- Propeller for a small freestyle drone, turning clockwise seen from above. Datum: z = 0 on the motor's seat.
- 3 inches (76 mm) across; the outer blade should advance roughly 90 to 100 mm a turn.
- It sits on an 11 mm seat round an M5 stub with a 0.3 mm radius at its root. A nut with an 11.8 mm flange clamps it; the hub may be at most 6.8 mm thick.
- 4.2 N of thrust at about 36,000 rpm.
- It often hits grass and twigs, and should bend before it breaks.
- The maker's moulds do not reliably fill broad walls under 1 mm.
- 600 a year.

At 600 a year a mould pays better than cutting twisted blades one by one, and polycarbonate gives the toughness that twigs demand.

There are three blades. Their thickness is laid off upright, so both faces draw from a mould that simply opens and shuts. The outer blade is 1.1 to 1.2 mm thick at its fullest, to respect the 1 mm limit, while tail and tip taper to 0.35 and 0.8 mm. Thinner blades would waste less power. At 30 mm radius the blade advances 98 mm a turn.

Toward the hub the blade thickens to about 3 mm and meets it with a 1 mm fillet. I estimate 30 MPa there at full speed, about half the yield stress, still to be tested.

The hub is 12.6 mm across, wider than the nut's flange. Its 5.1 mm bore has a 0.4 mm lead-in that clears the stub's root radius. Three cored holes between the blades break up the thick hub wall.

The model, in CadQuery:

```python
"""Propeller CW."""

from math import atan2, cos, hypot, radians, tan
import cadquery as cq

BLADES, HUB_D, HUB_H, HUB_BORE, HUB_LEAD_IN, ROOT_R, MOULD_DRAFT = 3, 12.6, 6.8, 5.1, 0.4, 1, 1
HUB_CORE_D, HUB_CORE_PCD, HUB_CORE_DEPTH = 1.8, 8.8, 4.5  # one between each two blades
BLADE_ROWS = [(4, 3.0, 3.5, -3.0, 2.8, 3.4, 2.2), (6.5, 3.5, 4.2, -3.6, 2.3, 3.0, 1.7), (9.5, 4.5, 6.2, -5.0, 1.6, 2.3, 1.2), (13, 5.2, 8.7, -6.3, 1.2, 1.6, 0.8),
              (18, 5.0, 8.2, -6.4, 1.1, 1.3, 0.5), (24, 4.7, 6.9, -4.9, 1.1, 1.2, 0.4), (30, 3.9, 5.2, -3.6, 1.3, 1.15, 0.35), (34.5, 2.9, 4.1, -2.8, 1.7, 1.1, 0.35),
              (36.8, 2.1, 3.5, -2.2, 2.0, 1.1, 0.35), (37.9, 1.0, 3.0, -1.3, 2.3, 0.8, 0.35)]
BLADE_CAMBER = 0.04
AEROFOIL = [[(0, 0, 0, 0), (0, 0, 0.75, 0), (0.08, 0.4, 1, 0), (0.3, 0.85, 1, 0)],
            [(0.3, 0.85, 1, 0), (0.75, 1.3, 1, 0), (0.85, 0.5, 1.1, 0), (0.85, 0.5, 0.9, 0), (1, 0, 0, 1.2), (1, 0, 0, 0)]]


def chord_point(row, share, camber, hand):
    """A point over a blade's chord: share 0 is the leading edge, 1 the trailing edge; camber 1 is the top of the mean line."""
    r, lead_t, lead_z, trail_t, trail_z, *_ = row
    return cq.Vector(r, hand * (lead_t + (trail_t - lead_t) * share), lead_z + (trail_z - lead_z) * share + camber * BLADE_CAMBER * (lead_t - trail_t))


def blade_section(row, hand):
    """Its thickness is laid off upright, so that both faces draw from the mould."""
    _, lead_t, lead_z, trail_t, trail_z, thick, edge = row
    half = 0.5 / cos(atan2(lead_z - trail_z, lead_t - trail_t))
    return cq.Wire.assembleEdges([
        cq.Edge.makeBezier([chord_point(row, share, camber, hand) + cq.Vector(0, 0, side * half * (body * thick + tail * edge)) for share, camber, body, tail in curve])
        for side in (1, -1) for curve in AEROFOIL])


def blade(hand):
    return cq.Workplane(obj=cq.Solid.makeLoft([blade_section(row, hand) for row in BLADE_ROWS]))


hand = -1

between, end_r = 180 / BLADES, HUB_D / 2 - HUB_H / 2 * tan(radians(MOULD_DRAFT))

# the hub is drafted both ways from its waist, where the mould parts
prop = (
    cq.Workplane("XZ")
    .lineTo(end_r, 0)
    .threePointArc((HUB_D / 2, HUB_H / 2), (end_r, HUB_H))
    .lineTo(0, HUB_H)
    .close()
    .revolve(360, (0, 0, 0), (0, 1, 0))
    .rotate((0, 0, 0), (0, 0, 1), between)
)
for i in range(BLADES):
    prop = prop.union(blade(hand).rotate((0, 0, 0), (0, 0, 1), i * 360 / BLADES))

prop = (
    prop.edges()
    .filter(lambda e: e.geomType() == "BSPLINE" and hypot(e.Center().x, e.Center().y) < HUB_D / 2 + 0.01)
    .fillet(ROOT_R)
)
prop = prop.faces("<Z").workplane(origin=(0, 0, 0)).cskHole(HUB_BORE, HUB_BORE + 2 * HUB_LEAD_IN, 90)

cores = (
    cq.Workplane("XY", origin=(0, 0, HUB_H))
    .polarArray(HUB_CORE_PCD / 2, between, 360, BLADES)
    .circle(HUB_CORE_D / 2)
    .extrude(-HUB_CORE_DEPTH, taper=MOULD_DRAFT)
)

result = prop.cut(cores)
```
